- Carries a feed control through a cover and turns its swing into a shift inside. One works the feed change, one the reverse; 80 a year.
- Depths are from the cover's inner face, inward.
- Cover: 12 thick, bore 14. Outside it, a knob or hub with a 12 mm bore, 18 long, must hold firmly.
- Swing: 30° each way by finger force. A 6 mm pin must then shift its fork 17 each way.
- Stops: 4 mm pins in the cover, on radius 30, 47.5° either side of the middle.
- Detent: three dimples in the cover on radius 20, 30° apart, for a 6 mm ball. Its spring, 5.8 outside, works at a length of 10, starting 4.15 deep.
- On the reverse, a coaxial shaft is driven by its tongue, 4.95 × 9.45 with fully rounded ends, which reaches out to depth 11.5.
- Other levers move from depth 16.5 inward.

A shift of 17 for a swing of 30° needs a crank of 17 / sin 30° = 34 mm, so the pin hole sits there. The arm is 14 wide: its sides then meet the stop pins just as the ball drops into an outer dimple.

The detent lives in the arm. Its 6.1 mm hole is open toward the cover and ends at depth 14.15, which gives the spring its 10 mm. The arm ends at depth 16, which leaves 1.85 of floor behind the spring and 0.5 to the levers beyond.

A 5 mm wide slot in the inner face takes the coaxial shaft's tongue. Both spindles have it, so one piece serves both controls.

The stem runs in the cover at 13.95, then steps down to 12.03 for a press fit in the knob or hub. Crank and knob trap the cover between them, so nothing else is needed to keep the spindle in.

Crank and stem are one piece of C45, so no joint between them can slip. The crank is milled from the solid first, then the stem is turned.

CAD program (CadQuery, mm):

```python
"""Control spindle. The crank behind the feed knob and the reverse lever; the origin is on the cover's inner face, and z points inward."""

import cadquery as cq

PLAY = 0.05
DRIVEN = 0.03
FEED_COVER_T = 12
CHANGE_SHIFT = 17
FEED_CRANK = 2 * CHANGE_SHIFT
FEED_CRANK_W = 14
FEED_CRANK_T = 16
FEED_BALL = 6
FEED_DETENT_R = 20
FEED_DETENT_FLOOR = 14.15
KNOCK_OFF_SHAFT_D = 10
TONGUE_W = 5
TONGUE_L = 5

arm = (
    cq.Workplane("XY", origin=(FEED_CRANK / 2, 0, PLAY))
    .slot2D(FEED_CRANK + FEED_CRANK_W, FEED_CRANK_W)
    .extrude(FEED_CRANK_T - PLAY)
)
crank = (
    cq.Workplane("XY", origin=(0, 0, PLAY))
    .circle(11)
    .extrude(FEED_CRANK_T - PLAY)
    .union(arm)
    .edges("|Z")
    .edges("<X")
    .fillet(6)
)

shaft = (
    cq.Workplane("XY", origin=(0, 0, -FEED_COVER_T - 18.1))
    .circle((12 + DRIVEN) / 2)
    .extrude(18)
    .faces("<Z")
    .chamfer(0.8)
)
journal = (
    cq.Workplane("XY", origin=(0, 0, -FEED_COVER_T - 0.1))
    .circle((14 - PLAY) / 2)
    .extrude(FEED_COVER_T + 0.1 + 2)
)

detent = (
    cq.Workplane("XY", origin=(FEED_DETENT_R, 0, 0))
    .circle((FEED_BALL + 0.1) / 2)
    .extrude(FEED_DETENT_FLOOR)
)
pin_hole = cq.Workplane("XY", origin=(FEED_CRANK, 0, 0)).circle(6 / 2).extrude(FEED_CRANK_T)
tongue = (
    cq.Workplane("XY", origin=(0, 0, FEED_CRANK_T - TONGUE_L))
    .slot2D(KNOCK_OFF_SHAFT_D - 0.5, TONGUE_W)
    .extrude(TONGUE_L)
)

spindle = crank.union(journal).union(shaft).cut(detent).cut(pin_hole).cut(tongue)

result = spindle
```
